- Holds the lower rear of a sheet-metal side cover off a robot's fan.
- Datum: the outer face of an upright 20 mm steel lug on the fan's casing.
- The cover has a level rib, 4 mm thick, with a 9 mm hole 161 mm out from the lug. The rib rests on top of this part, and an M8 screw comes from above.
- The cover's skin is 197 mm out from the lug at this height.
- On the lug, an electronics module begins 55 mm ahead of the hole's line.
- Load: a crew member pulls on the cover, 500 N up or down at the hole.
- It tilts and shakes with the fan, in water mist.
- Two per robot, 40 a year.

This is a short cantilever, cut from flat plate and welded by its end to the lug. Its bending moment is 500 N × 161 mm = 80 N m at the weld.

8 mm plate gives the M8 thread a full diameter: a 12 mm screw through the 4 mm rib just fills it, and no nut has to be held behind the cover. At that thickness a 68 mm wide root sees 80,500 / (68 × 8² / 6) = 111 MPa, under half the yield of S235. With its taper the arm gives 1.2 mm at the hole and 1.5 mm at the tip, which a sheet cover allows.

The arm tapers to 44 mm at its tip, as the moment does. Half the root, 34 mm, stays 21 mm clear of the module. It ends 181 mm out, 20 mm past the hole and 16 mm short of the skin.

The outline is laser-cut, and the arm is painted with the casing.

CAD program (build123d, mm):

```python
"""Rear arm. x runs forward and y outward from the fan's axis: the lug's outer face is at y = 303 and the hole at x = -1145.
z = 0 is the middle of the plate."""

import math
from build123d import *

LUG_Y = 283
LUG_THICK = 20
ARM_SPOTS = [(-655, 464), (-1145, 464)]


def level(z):
    return Plane.XY.offset(z)


def shape(outline, radius=0):
    """A flat face from its corners; a third number rounds that corner."""
    face = Face(Wire.make_polygon([p[:2] for p in outline]))
    for p in outline:
        if r := p[2] if len(p) > 2 else radius:
            face = face.fillet_2d(r, [min(face.vertices(), key=lambda v: math.dist((v.X, v.Y), p[:2]))])
    return face


def disc(d, centre=(0, 0)):
    return Face(Wire.make_circle(d / 2, Plane(origin=centre)))


def slab(plane, outline, thick, cut=(), radius=0, mode=Mode.ADD):
    """Extrudes an outline, less the faces that lie inside it."""
    face = outline if isinstance(outline, Face) else shape(outline, radius)
    face = Face(face.outer_wire(), [c.outer_wire() for c in cut])
    add(Solid.extrude(plane * face, plane.z_dir * thick), mode=mode)


def drill(places, d, depth, start=-0.5):
    """A hole along the shank of each screw, from start to depth under its head."""
    add([Solid.make_cylinder(d / 2, depth - start, Plane(origin=(0, 0, -depth))).moved(p) for p in places], clean=False, mode=Mode.SUBTRACT)


def flat(plane, outline, thick, cut=(), radius=0, holes=()):
    """A plain plate; holes are (places, diameter, depth) for its screws."""
    with BuildPart() as plate:
        slab(plane, outline, thick, cut, radius)
        for row in holes:
            drill(*row)
    return plate.part


SHELF_THICK = 8

(x, y), inner = ARM_SPOTS[1], LUG_Y + LUG_THICK

result = flat(level(-SHELF_THICK / 2), [(x - 34, inner), (x + 34, inner), (x + 22, y + 20), (x - 22, y + 20)], SHELF_THICK, [disc(8, (x, y))])
```
